The swinging wheel arm of a cleaning robot needs a journal to turn on, fixed to the frame. Distances are from the outer face of the frame's bracket.

- The bracket is 3 mm sheet with an 8.4 mm hole. An M8 screw runs through bracket and journal, with a 24 mm washer under its head. It clamps with up to 15 kN and must stay tight while the arm turns.
- The arm carries two flanged polymer bushes, 14 mm bore. With their flanges, 22 mm across, they fill the space from 4.0 to 21.9 mm.
- The arm must turn freely, with less than 1 mm of end play.
- The wheel tilts the arm with up to 14 N m.
- Splashes of water and detergent reach the joint.
- Quantity: 4,000 a year.

The screw has to clamp something other than the arm, so the journal is a sleeve 22.4 mm long, 0.5 mm beyond the outer bush. The washer seats on the sleeve's end and the arm stays free.

A foot, 22 mm across and 3.75 mm thick, spreads the clamp on the thin bracket and stops 0.25 mm short of the inner bush. Total end play is about 0.8 mm.

The running part is 13.96 mm across, with an 8.4 mm bore. Its wall has 98 mm², so the screw alone loads it to 15,000/98 = 153 MPa. The tilting moment adds 14,000/232 = 60 MPa. That is too near the yield of mild steel, so I use quenched and tempered 42CrMo4 bar. All faces are turned about one axis. Nickel plating keeps rust off the surface on which the bushes run.

The model, in FreeCAD:

```python
"""Pivot sleeve."""

import FreeCAD as App
import Part
from FreeCAD import Vector

CRADLE_X = 132
ARM_X, PIVOT_D, PIVOT_LENGTH = CRADLE_X + 5, 14, 22.4


def turned(profile):
    """A body of revolution about z through (radius, z)."""
    points = [Vector(r, 0, z) for r, z in profile]
    face = Part.Face(Part.makePolygon(points + points[:1]))
    return face.revolve(Vector(0, 0, 0), Vector(0, 0, 1), 360)


SLEEVE_FOOT = ARM_X - CRADLE_X - 1.25
PIVOT_SLEEVE = [(4.2, 0), (10.6, 0), (11, 0.4), (11, SLEEVE_FOOT), (PIVOT_D / 2 - 0.02, SLEEVE_FOOT), (PIVOT_D / 2 - 0.02, PIVOT_LENGTH - 0.4),
                (PIVOT_D / 2 - 0.42, PIVOT_LENGTH), (4.2, PIVOT_LENGTH)]

sleeve = turned(PIVOT_SLEEVE)

result = sleeve
Part.show(result)
```
